Half-case for one pole of a 40 A, 240 V breaker. It insulates, keeps a 10 kA arc from the operator and vents it at the load end. 300,000 a year; indoors, 40 °C. In mm, x runs back from the front, y up from the load end, z out from the cover joint to 12.7.

Neighbours at (x, y):
- handle trunnions Ø3, 19.7 across (8.5, 60.5)
- cradle eye Ø3.8 (35, 71.2)
- trip lever journals Ø7.2 (14.3, 42)
- armature ears, 16 across (10.2, 36.8)
- latch spring Ø4.2, x 6.5, y 38–46.6
- M3 adjusting nut (8.5, 26.6)
- line strap 12.4×1.6, y 75.3
- load strap 6.6×1.6, y 25, unmoved by wiring
- lug 17×10×10.2, tilted 20° (31.9, 14.3), 2.3 N m
- arc chute 17.4 wide, x 44–53, y 55–66
- rivets Ø3 (11.3, 74.6), (56, 25)
- panel hook 3×12, x 53.8, tip y 18.2
- dead-front opening y 19.2–76.2, plate's back x 3.9

This half-case has to hold live parts in place, insulate them and lead arc gas to the load end. I compression mould it in BMC, which does not melt beside the arc. The rooms for the parts open towards the joint with 0.6° of draft, so one core forms them and the parts are laid in from one side.

The main room is 10.6 mm deep, which leaves up to 12.7 − 10.6 = 2.1 mm of side wall. Along the front wall a lip reaches 3.3 mm past the joint. A tongue there reaches 6.5 mm and so adds 2 × 3.2 = 6.4 mm of surface path. Lips 8 mm deep interrupt the seam at three places near the arc and its vent.

The cradle turns on a 3.6 mm pin that runs 3 mm past the joint, so the cover can support its end. Two pairs of ribs with 1.5 mm gaps squeeze the 1.6 mm load strap and hold it against the wiring torque. A channel along the back wall carries the gas down.

CAD program (build123d, mm):

```python
"""Outer base."""

from math import cos, radians, sin, tan
from build123d import *

def turned(point, angle, about=(0, 0)):
    """A point given from a pivot, after turning about that pivot."""
    c, s = cos(radians(angle)), sin(radians(angle))
    return (about[0] + c * point[0] - s * point[1], about[1] + s * point[0] + c * point[1])


PITCH = 25.4  # 1 inch a pole, as the bus straps of a bolt-on panelboard
SIDE = PITCH / 2
PARTING = 9  # the mould's parting line, and the half width of the raised front
FLOOR = 10.6
LAP, DEEP_LAP = 3.3, 8  # the base's lips reach so far past the middle
WALL = 11.6  # the mechanism's room begins here
DRAFT = 0.6
JOURNAL = 10.1  # depth of the handle's bearings
SHOULDER, BACK, LINE_BACK = 4.5, 60.4, 57
TOP, LINE_TOP, LINE_FRONT = 79.2, 82.8, 33.7
FRONT = [(SHOULDER, 75.3), (0, 74, 0.4), (0, 20.7, 0.4), (SHOULDER, 19.6)]
PROFILE = [(SHOULDER, 12.4, 0.3), (6.9, 12.4), (6.9, 10.4, 0.3), (9, 10.3), (14.8, 0, 0.6), (26.5, 0, 2), (30.5, 0.8, 2),
           (43.9, 0.8, 0.6), (52, 15), (56, 15), (56, 13.3, 0.4), (BACK, 13.3, 1.2), (BACK, 57, 0.6), (LINE_BACK, 58.2),
           (LINE_BACK, LINE_TOP, 0.6), (LINE_FRONT, LINE_TOP, 0.6), (LINE_FRONT, TOP), (SHOULDER, TOP, 0.4)]
LIP = [(-1, 13.5), (8.5, 13.5), (8.5, 30), (14, 30), (14, 62), (19, 62), (19, 81), (-1, 81)]
TONGUE_X, TONGUE_T, TONGUE_LAP = 2.2, 1.4, 6.5  # a tongue and groove in the front wall: about 10 of creepage to the front face
TONGUE = [(TONGUE_X, 52.3), (TONGUE_X, 22.4, 0.5), (5.4, 22.4)]
BARRIERS = [[(38, 67.5), (42.5, 67.5), (42.5, 77.6), (38, 77.6)],  # deep lips: between cradle and line strap
            [(49.5, 65.5), (58, 65.5), (58, 75.3), (49.5, 75.3)],  # round the hole beside the arc
            [(48, 21), (61, 21), (61, 32), (56.5, 32), (48, 23.5)]]  # round the rivet beside the vent
CORING = [[(38.8, 25.4), (43.2, 14), (43.2, 25.2)], [(51.7, 33), (57.6, 33), (57.6, 45), (51.7, 41)],
          [(12.8, 25.4), (12.8, 21.6), (17, 20.6), (17, 16.2), (26, 19.5), (26, 22), (16, 22)], [(17, 2.2), (33, 2.6), (33, 5.6), (17, 4)],
          [(45.5, 56), (51.5, 56), (51.5, 64), (45.5, 64)], [(27.8, 9), (38.8, 13), (36.4, 19.8), (25.4, 15.8)], [(44, 78), (55, 78), (55, 79.8), (44, 79.8)]]
PANELS = [([(35.4, 14.5), (50.5, 19.9), (50.5, 60), (35.4, 65.3)], 0.25), ([(50, 25), (56.2, 25), (56.2, 58), (50, 60.15)], 0.12),
          ([(10, 12.7), (15, 2.5), (19.4, 2.5), (19.4, 12.7)], 0.2), ([(5.5, 12.7), (5.5, -1), (17.5, -1), (10.3, 12.7)], 0.5),
          ([(50, 12), (61, 12), (61, 25), (50, 25)], 0.3), ([(17.5, 71.6), (34, 71.6), (34, 80), (17.5, 80)], 0.12)]
LEAN, LEAN_FROM, CORNER = 0.9, 66, 1.2  # the sides of the line end, and the bevel of its front corners
RIVETS, SPARE_HOLES = [(11.3, 74.6), (56, 25)], [(54, 70.5), (13.3, 18)]
RIVET_D = 3
SINK_R, HEAD_SINK, TAIL_SINK = 3.35, 2, SIDE - PARTING
HUB_AT, HUB_R, TRUNNION_R = (8.5, 60.5), 7.5, 1.5
SWING, TRIPPED = 19, 5  # to ON or OFF from the window's middle; the tripped lever leans towards ON
LEVER_W = 12.7
LEVER_T = 6.8
WINDOW = (LEVER_T / 2 + HUB_AT[0] * sin(radians(SWING))) / cos(radians(SWING)) + 0.1
LEG_L = 12.5
LEG_ANGLE = 3
ARM_T = 1.5
ARM_Z = 3.9
CONTACT_T = 1
CONTACT_AT = (25.4, 12.2)
WIPE = 0.7
ARM_OPEN = -39
BELLY_AT = (5, -0.6)
BELLY_SLANT = 14.5
ARM_PIVOT = turned((LEG_L, 0), LEG_ANGLE - TRIPPED, HUB_AT)
FIXED_AT = turned((LEG_L, 0), LEG_ANGLE - SWING, (HUB_AT[0] + CONTACT_AT[0] + WIPE, HUB_AT[1] + CONTACT_AT[1]))
STOP_RIB = [(3.6, -2.4, 1), (24, -2.4, 1), (24, 0, 1), (3.6, 0, 1)]  # along the arm's belly; its nose levers a tripped handle to the middle
CRADLE_AT = (35, 71.2)
CRADLE_T = 1.2
CRADLE_PIN = 3.6
FALL = 22.5
EYE_R = 3.4
ARMATURE_AT = (10.2, 36.8)
ARMATURE_W = 11
EAR_REACH = 8
BIMETAL_Y = 31.6
BIMETAL_ENDS = (4.5, 47.8)
PAD_X = 30
SET_SCREW_X = 8.5
NUT_Y = 25.4
BAR_AT = (14.3, 42)
BAR_HUB_R = 3.7
CRUSH = 0.045
LATCH_OD = 4.2
LATCH_L = 8.5
LATCH_FROM = (6.5, 38.1)
STRAP_T, STRAP_R, STRAP_W, FOOT_R = 1.6, 1.3, 12.4, 1.6
FOOT_X = 68.8
FOOT_TOP = 89.5
STRAP_Y = 74.5
SCREW_Y = 84.2
TONGUE_Y = FIXED_AT[1] + CONTACT_T + STRAP_T / 2
LOOP_X, LOOP_R = 42.4, (STRAP_Y - STRAP_T / 2 - TONGUE_Y) / 2  # the strap turns back round a rib
LINE_PATH = [(FOOT_X + STRAP_T / 2, FOOT_TOP), (FOOT_X + STRAP_T / 2, STRAP_Y + STRAP_T / 2, FOOT_R),
             (LOOP_X, STRAP_Y + STRAP_T / 2, LOOP_R), (LOOP_X, TONGUE_Y, LOOP_R), (49.4, TONGUE_Y)]
CLIP_T = 0.3
CLIP_W = 11.6
CLIP_END = 51
LIFT = 6
LUG_AT, LUG_TILT, LUG_W, LUG_L = (31, 14), 20, 10.2, 10
LUG_ENDS = (-7.5, 9.5)
LUG_ROOM = (-1, 6.5)
LOAD_W, LOAD_Y, GRIP_X, GRIP_R = 6.6, 25, (21, 30.5), 0.8  # the strap is pressed in between two pairs of ribs
LOAD_END = turned((LUG_ROOM[1] - STRAP_T / 2, -LUG_L / 2), LUG_TILT, LUG_AT)
LOAD_PATH = [(BIMETAL_ENDS[0], BIMETAL_Y - STRAP_T / 2), (11.5, BIMETAL_Y - STRAP_T / 2, STRAP_R), (17.3, LOAD_Y, STRAP_R),
             (LOAD_END[0] - (LOAD_Y - LOAD_END[1]) * tan(radians(LUG_TILT)), LOAD_Y, STRAP_R), LOAD_END]
CHUTE_W = 17.4
CHUTE_X = (44, 53.2)
CHUTE_Y = 55
CHUTE_H = 11


def outline(corners):
    """A face from corners (x, y), or (x, y, radius) where they are rounded."""
    with BuildSketch() as sketch:
        Polygon(*[c[:2] for c in corners], align=None)
        for x, y, radius in [c for c in corners if len(c) == 3]:
            fillet(sketch.vertices().sort_by_distance((x, y, 0))[0], radius)
    return sketch.face()


def box(x0, y0, x1, y1, radius=0):
    return [(x, y, radius) if radius else (x, y) for x, y in ((x0, y0), (x1, y0), (x1, y1), (x0, y1))]


def disc(centre, radius):
    return Face(Wire.make_circle(radius)).translate(centre)


def band(path, thickness, play=0):
    """The section of a strip bent along a path, whose corners give their inside radius."""
    with BuildLine() as line:
        FilletPolyline(*[p[:2] for p in path], radius=[p[2] + thickness / 2 for p in path[1:-1]])
    with BuildSketch() as sketch:
        trace(line.line, thickness + 2 * play)
    return sketch.face()


def drafted(face, z0, z1, beyond=0):
    """A prism from z0 that narrows towards z1 by the moulds' draft; it may run on beyond z0."""
    way = 1 if z1 > z0 else -1
    prism = Solid.extrude(face, (0, 0, z1 - z0 + way * beyond)).translate((0, 0, z0 - way * beyond))
    return prism.draft(prism.faces().filter_by(Plane.XY, reverse=True), Plane((0, 0, z0), z_dir=(0, 0, way)), DRAFT)


def peg(centre, radius, z0, z1):
    """A drafted pin with a lead-in at z1."""
    pin = drafted(disc(centre, radius), z0, z1)
    return pin.chamfer(0.4, None, pin.faces().sort_by(Axis.Z)[-1 if z1 > z0 else 0].edges())


def pockets():
    """The rooms of a pole, each with its depth into the cover and into the base."""
    shelf = 46.6
    ledge = [turned((0, y), FALL, CRADLE_AT) for y in (-29, -32)]
    chamber = [(16, 76.7, 1), (16, 70.9), (WALL, 68.2), (WALL, 28.3), (PAD_X, 28.3), (46.3, 27.3, 1), (49.2, 30.2, 1), (49.2, ledge[1][1], 0.5), ledge[1], ledge[0],
               (45.2, shelf), (42.5, shelf + 3), (42.3, 69.8), (39.1, 67.9), (39.1, 76.7, 1)]
    vent = [(41.6, TONGUE_Y), (41.6, shelf), (53.8, shelf, 0.5), (53.8, shelf - 2, 0.5), (51, shelf - 4.5, 1), (51, 29.5, 2), (45, 23.5, 2), (45, 10.6, 1), (49, 6.8),
            (52, 10.4), (49, 13.2, 1), (49, 22.8, 2), (56, 29.8, 2), (58.2, 30.5, 1), (58.2, 54, 1), (55.2, 56, 1), (55.2, 66.8, 0.5), (52.4, 66.8), (50.4, 69.6), (50.4, TONGUE_Y)]
    lug = [turned(p, LUG_TILT, LUG_AT) for p in box(LUG_ENDS[0] - 0.15, -LUG_L / 2 - 0.15, LUG_ENDS[1] + 0.15, LUG_L / 2 + 0.15)]
    wire_end = [turned(p, LUG_TILT, LUG_AT) for p in box(LUG_ROOM[0], 0, LUG_ROOM[1] - 0.5, LUG_L / 2 + 2)]
    x, y = HUB_AT
    lever, spring, armature = LEVER_W / 2 + 0.25, LATCH_OD / 2 + 0.2, ARMATURE_W / 2 + 0.25
    return [
        (disc(HUB_AT, HUB_R + 0.3), lever, lever),
        (outline(box(-1, y - WINDOW, x, y + WINDOW)), lever, lever),
        (outline(box(3, 9, 12, 14.4)), 3.5, 3.5),  # notch to the lug screw and the calibration screw
        (outline([(10, -1), (49, -1), (49, 6), (33, 6.6), (33, 10), (20, 10), (10, 6.6)]), 1.7, 1.7),  # slot through the load end
        (outline(chamber), FLOOR, FLOOR),
        (outline(vent), 7, 7),  # arc chamber, and a vent with its own mouth in the slanted end
        (outline([(51.8, 13, 0.5), (55.8, 13), (55.8, 19, 1), (51.8, 19, 1)]), 6.8, 6.8),  # takes the panel's hook
        (disc(HUB_AT, TRUNNION_R + 0.2), JOURNAL, JOURNAL),
        (outline(box(LATCH_FROM[0] - spring, 29.2, 13, 39)), armature, armature),  # armature and the bimetal's root
        (disc(ARMATURE_AT, 1.25), EAR_REACH + 0.3, EAR_REACH + 0.3),
        (outline(box(LATCH_FROM[0] - spring, 38, LATCH_FROM[0] + spring, LATCH_FROM[1] + LATCH_L + 0.04)), LAP + 0.1, spring),
        (band(LOAD_PATH[:-1], STRAP_T, 0.3), LOAD_W / 2 + 0.15, LOAD_W / 2 + 0.15),
        (band([(GRIP_X[1], LOAD_Y), *LOAD_PATH[-2:]], STRAP_T, 0.15), LOAD_W / 2 + 0.15, LOAD_W / 2 + 0.15),
        (outline([(WALL - 1, 29.5), (17, LOAD_Y), (19.5, LOAD_Y), (19.5, 29.5)]), 3.7, 3.7),  # lets the calibration screw bend the strap
        (outline(box(SET_SCREW_X - 1.7, 13, SET_SCREW_X + 1.7, 30)), 3.5, 1.7),
        (outline(box(SET_SCREW_X - 2.9, NUT_Y - 0.04, SET_SCREW_X + 2.9, NUT_Y + 2.55)), 3.5, 3.4),
        (outline(lug), LUG_W / 2 + 0.2, LUG_W / 2 + 0.2),
        (outline(wire_end), 3.7, 3.7),
        (band([*LINE_PATH[:-1], (50.4, TONGUE_Y)], STRAP_T, 0.12), STRAP_W / 2 + 0.15, STRAP_W / 2 + 0.15),
        (outline(box(CLIP_END - LIFT - 0.5, STRAP_Y + 1, LINE_BACK + 1, STRAP_Y + STRAP_T + CLIP_T + 0.25)), CLIP_W / 2 + 0.2, CLIP_W / 2 + 0.2),
        (outline(box(CHUTE_X[0] - 0.2, CHUTE_Y - 0.2, CHUTE_X[1] + 0.2, CHUTE_Y + CHUTE_H + 0.2)), CHUTE_W / 2 + 0.15, CHUTE_W / 2 + 0.15),
        *[(outline([(*c, 0.5) for c in corners]), FLOOR, FLOOR) for corners in CORING],
    ]


def lips():
    """Where the base reaches past the middle into the cover, and how far."""
    return [(outline(LIP), LAP), (band(TONGUE, TONGUE_T), TONGUE_LAP), *[(outline(corners), DEEP_LAP) for corners in BARRIERS]]


def bar_hole(way):
    return drafted(disc(BAR_AT, BAR_HUB_R - 0.7), way * PARTING, way * SIDE)


def at(point, angle=0):
    return Location(point, (0, 0, angle))


LUG = at(LUG_AT, LUG_TILT)
ARM = at(ARM_PIVOT, ARM_OPEN)
way = 1
inner = False

lap, floor = DEEP_LAP if way > 0 else 0, way * (FLOOR + 0.1)
with BuildPart() as half:
    add(drafted(outline(PROFILE + FRONT), way * PARTING, -lap))
    add(drafted(outline(PROFILE), way * PARTING, way * SIDE))
    with BuildSketch(Plane.XZ.offset(-FRONT[-1][1] - 0.4)):  # blend along the raised front
        Polygon((SHOULDER - 1, way * PARTING), (SHOULDER + 0.2, way * PARTING), (SHOULDER + 0.2, way * (PARTING + 1.3)), align=None)
    extrude(amount=FRONT[0][1] - FRONT[-1][1] - 0.8, dir=(0, 1, 0))
    if way > 0:
        add(Solid.make_box(90, 90, SIDE + 1).translate((-2, -2, 0)).fuse(*[drafted(face, 0, -reach) for face, reach in lips()]), mode=Mode.INTERSECT)
    else:
        for face, reach in lips():
            add(drafted(Face(face.outer_wire().offset_2d(0.1, Kind.INTERSECTION)), 0, -reach), mode=Mode.SUBTRACT)
    for face, into_cover, into_base in pockets():
        add(drafted(face, 0, into_base if way > 0 else -into_cover, lap), mode=Mode.SUBTRACT)

    # arc barrier, which guides the arm; a rib that keeps the cradle's tip over its window and the braid off the magnet; bearings
    add(drafted(outline(box(39.6, 49.5, CHUTE_X[0] - 0.3, 67.3)), floor, way * (ARM_Z + ARM_T + 0.3)))
    add(drafted(outline([(30, 38.7, 0.5), (39, 38.7, 0.5), (39, 43.3, 1), (36.5, 43.3, 1), (34, 40.4, 1), (30, 40.4, 0.5)]), floor, way * (CRADLE_T / 2 + 0.25)))
    add(drafted(disc(BAR_AT, BAR_HUB_R + 1.8), floor, way * 7.5))
    add(drafted(disc(BAR_AT, BAR_HUB_R + 0.13), 0, way * 11, lap), mode=Mode.SUBTRACT)
    add(drafted(disc(CRADLE_AT, EYE_R), floor, way * (CRADLE_T / 2 + 0.12)))
    if way > 0:  # the cradle's pivot and its stop beyond reset, the open arm's stop, and the ribs that grip the load strap
        add(peg(CRADLE_AT, CRADLE_PIN / 2, 1, -3))
        add(drafted(outline(box(19.5, 72.8, 21.7, 77.8, 0.5)), floor, 2))
        add(drafted(outline(STOP_RIB).moved(ARM * at(BELLY_AT, BELLY_SLANT)), ARM_Z + 0.1, ARM_Z, FLOOR - ARM_Z))
        with BuildSketch():
            with Locations([(x, LOAD_Y) for x in GRIP_X]), GridLocations(0, STRAP_T + 2 * (GRIP_R - CRUSH), 1, 2):
                Circle(GRIP_R)
        extrude(amount=LOAD_W / 2 + 0.2)
    else:
        add(drafted(disc(CRADLE_AT, CRADLE_PIN / 2 + 0.1), 0, -6), mode=Mode.SUBTRACT)

    # ways for the screwdrivers and the wire
    with Locations(Plane((45, SCREW_Y, 0), z_dir=(1, 0, 0))):
        Cylinder(3.05, 30, mode=Mode.SUBTRACT)
    with BuildSketch(Plane.YZ.offset(30)):
        Polygon((LINE_TOP - 0.8, 0), (LINE_TOP + 0.2, 8), (LINE_TOP + 0.2, -8), align=None)
    extrude(amount=30, dir=(1, 0, 0), mode=Mode.SUBTRACT)
    with BuildSketch(LUG * Plane.YZ.offset(LUG_ENDS[0] - 0.1).location):
        Circle(4.7)
        with Locations((0.3, 0)):
            Rectangle(9.2, 10, mode=Mode.INTERSECT)
    extrude(amount=-22, mode=Mode.SUBTRACT)
    with Locations(LUG * Location((1.7, -12, 0), (90, 0, 0))):
        Cylinder(3.4, 16, mode=Mode.SUBTRACT)

    for hole in RIVETS:
        if inner and way < 0:  # spigots in the other pole's rivet seats keep the two poles in line
            add(peg(hole, SINK_R - 0.06, -SIDE, -SIDE - HEAD_SINK))
        else:
            add(drafted(disc(hole, SINK_R), way * SIDE, way * (SIDE - (TAIL_SINK if way > 0 else HEAD_SINK))), mode=Mode.SUBTRACT)
    for hole in RIVETS + SPARE_HOLES:
        add(drafted(disc(hole, RIVET_D / 2 + 0.25), 0, way * (SIDE + HEAD_SINK), lap), mode=Mode.SUBTRACT)
    for hole in SPARE_HOLES:
        add(drafted(disc(hole, 2.25), way * SIDE, way * PARTING), mode=Mode.SUBTRACT)

    # the side: it leans in at the line end, and has shallow panels and a ring round the trip bar's knock-out
    with BuildSketch(Plane.YZ.offset(LINE_FRONT - 0.2)):
        Polygon((LEAN_FROM, way * SIDE), (LINE_TOP + 1, way * SIDE), (LINE_TOP + 1, way * (SIDE - LEAN)), align=None)
    extrude(amount=LINE_BACK, dir=(1, 0, 0), mode=Mode.SUBTRACT)
    with BuildSketch(Plane.XZ.offset(-TOP)):
        with Locations((LINE_FRONT, way * (SIDE - LEAN))):
            RegularPolygon(CORNER, 4)
    extrude(amount=LINE_TOP - TOP, dir=(0, 1, 0), mode=Mode.SUBTRACT)
    with BuildSketch(Plane.XY.offset(way * SIDE)):
        with Locations(BAR_AT):
            Circle(5.6)
            Circle(4.6, mode=Mode.SUBTRACT)
    extrude(amount=0.4, both=True, mode=Mode.SUBTRACT)
    for corners, depth in PANELS:
        with BuildSketch(Plane.XY.offset(way * SIDE)):
            add(outline(corners))
            with Locations(RIVETS[1]):
                Circle(5.7, mode=Mode.SUBTRACT)
        extrude(amount=depth, both=True, mode=Mode.SUBTRACT)
    if inner:
        add(bar_hole(way), mode=Mode.SUBTRACT)

result = half.part
```
